- Closes the back of a sealed camera head and cools its video encoder.
- Zero: the tilt axis, measured aft; the lens axis is the centre.
- The body before it is 90 x 69 mm with 25 mm corners and 2.5 mm walls, but its floor lies 30 mm below the lens axis, and on the left, from 3 mm below that axis down, a pad behind the cable hatch comes in to 33.5 mm from the middle. The joint face lies at 28 mm, with a gasket.
- Two M3 x 60 screws, 39 mm either side at lens height, pull cap, body and front housing together; the housing's threads begin 22 mm in front of the tilt axis. Their heads bear on 1 mm sealing washers at 30 mm.
- The zoom block, 50 mm wide and 60 mm high about the lens axis, reaches back to 46 mm.
- Encoder board: 42 mm square, at 49 to 50.6 mm. Its 16 mm square chip gives up to 3 W and ends at 52.5 mm, under a pad squeezed to 1.5 mm.
- The head looks up by as much as 78°, with the lens axis 57 mm above the tilt axis. Its back then nears the deck, 52 mm below the tilt axis, and the camera's foot, whose flank falls from 29 mm aft and 38.5 mm below that axis to 35.5 mm aft and 51 mm below: nothing may reach beyond 59 mm.
- Outdoors-like wet, 50 °C air. 40 a year.

The encoder sits in a sealed box in hot air, so its 3 W must leave through the shell. That settles aluminium. The pad, at 3 W/mK, costs about 6 K, and the cap's outside, some 12,700 mm², sheds the heat at an estimated 20 K above the air, taking 12 W/m²K. Black anodising helps radiation.

The cap is milled from solid 6061, 30 mm long, and ends at 58 mm. Its rear edge is rounded by 10 mm, which at 78° leaves 1.8 mm over the deck and only 0.5 mm to the foot; a square edge would strike the foot. The pocket leaves a 2.5 mm end wall, and a 20 mm square pad stands 1.5 mm proud of it to meet the gap pad.

Two lugs, 4 mm long, centre the cap in the body. The screws' wells go down to 30 mm, so that 60 mm screws reach the front housing, and open to the sides for the last 7 mm.

CAD program (CadQuery, mm):

```python
"""Rear cap."""

import cadquery as cq

BOARD_T = 1.6
HEAD_W = 90
HEAD_H = 69
HEAD_R = 25
HEAD_WALL = 2.5
CAP_X = 28
CAP_END = 58
CAP_ROUND = 10
SPIGOT = 4
TIE_Y = 39
TIE_SEAT = 30
TIE_NOTCH = 7
ZOOM_SIZE = (90, 50, 60)
ZOOM_X = -44
HATCH_INSIDE = 33.5
TIE_WASHER = (3.1, 6, 1)
CAP_STEPS = [(2.5, 50), (7, 55.5)]
CAP_LUG_Y = 39.5
VIDEO_FEET = 3
VIDEO_CHIP = (16, 1.9)
GAP_PAD = 1.5
CLEAR = {2: 2.4, 2.5: 2.9, 3: 3.4, 4: 4.5, 5: 5.5, 6: 6.6}
SIDES = (-1, 1)
POCKET_ROUND = 3.2


def section(x):
    """A workplane across the body, with y to the right and z up."""
    return cq.Workplane("YZ", origin=(x, 0, 0))


def head_room(x, length, inset=0):
    """The inside of the body: a flat floor for the zoom block, and a pad behind the cable hatch."""
    wall = HEAD_WALL + inset
    y, z, floor, pad = HEAD_W / 2 - wall, HEAD_H / 2 - wall, inset - ZOOM_SIZE[2] / 2, inset - HATCH_INSIDE
    corners = [
        (y, z, HEAD_R - wall),
        (-y, z, HEAD_R - wall),
        (-y, -3 + inset, 3.2),
        (pad, -3 + inset, 2),
        (pad, floor, 7),
        (y, floor, 17.5),
    ]
    room = section(x).polyline([c[:2] for c in corners]).close().extrude(length)
    for cy, cz, radius in corners:
        corner = cq.selectors.NearestToPointSelector((x + length / 2, cy, cz))
        room = room.edges(corner).fillet(radius)
    return room


def head_lugs(x, half=33.5):
    """Two lugs that centre the cap in the body."""
    return head_room(x, -SPIGOT, 0.1).cut(section(x).rect(2 * half, 2 * HEAD_H).extrude(-SPIGOT))


VIDEO_X = ZOOM_X + ZOOM_SIZE[0] + VIDEO_FEET
CHIP_X = VIDEO_X + BOARD_T + VIDEO_CHIP[1]


def cap_room(wall, floor):
    """The cap's pocket, with a boss on each side for the tie screws."""
    x = CAP_X - SPIGOT
    inset = wall + POCKET_ROUND
    # the pocket is drawn small, then grown to round its corners
    core = (
        section(x)
        .rect(HEAD_W - 2 * inset, HEAD_H - 2 * inset)
        .extrude(-1)
        .edges("|X")
        .fillet(HEAD_R - inset)
        .intersect(section(x).rect(2 * (CAP_LUG_Y - POCKET_ROUND), HEAD_H).extrude(-1))
    )
    bosses = (
        section(x)
        .pushPoints([(s * HEAD_W / 2, 0) for s in SIDES])
        .slot2D(HEAD_W - 2 * TIE_Y + 10 + 2 * POCKET_ROUND, 10 + 2 * POCKET_ROUND)
        .extrude(-1)
    )
    outline = core.cut(bosses).faces(">X").wires().val()
    return section(x).add(outline).toPending().offset2D(POCKET_ROUND).extrude(floor - x, combine=False)


# it is the video encoder's heat sink
cap = (
    section(CAP_X)
    .rect(HEAD_W, HEAD_H)
    .extrude(CAP_END - CAP_X)
    .edges("|X")
    .fillet(HEAD_R)
    .faces(">X")
    .edges()
    .fillet(CAP_ROUND)
    .union(head_lugs(CAP_X, CAP_LUG_Y))
)
for wall, floor in CAP_STEPS:
    cap = cap.cut(cap_room(wall, floor))

# presses on the gap pad
cap = cap.union(
    section(CHIP_X + GAP_PAD)
    .rect(VIDEO_CHIP[0] + 4, VIDEO_CHIP[0] + 4)
    .extrude(CAP_STEPS[-1][1] - CHIP_X - GAP_PAD)
    .edges("|X")
    .fillet(2)
)

ties = section(CAP_END).pushPoints([(s * TIE_Y, 0) for s in SIDES])
well = TIE_WASHER[1] + 0.2
cap = cap.cut(ties.circle(CLEAR[3] / 2).extrude(-40))
cap = cap.cut(
    section(CAP_END)
    .pushPoints([(s * TIE_Y, 0) for s in SIDES])
    .circle(well / 2)
    .extrude(-(CAP_END - TIE_SEAT))
)

# the screws' wells open to the sides
cap = cap.cut(
    section(CAP_END)
    .pushPoints([(s * (TIE_Y + HEAD_W) / 2, 0) for s in SIDES])
    .rect(HEAD_W - TIE_Y, well)
    .extrude(-TIE_NOTCH)
)

result = cap
```
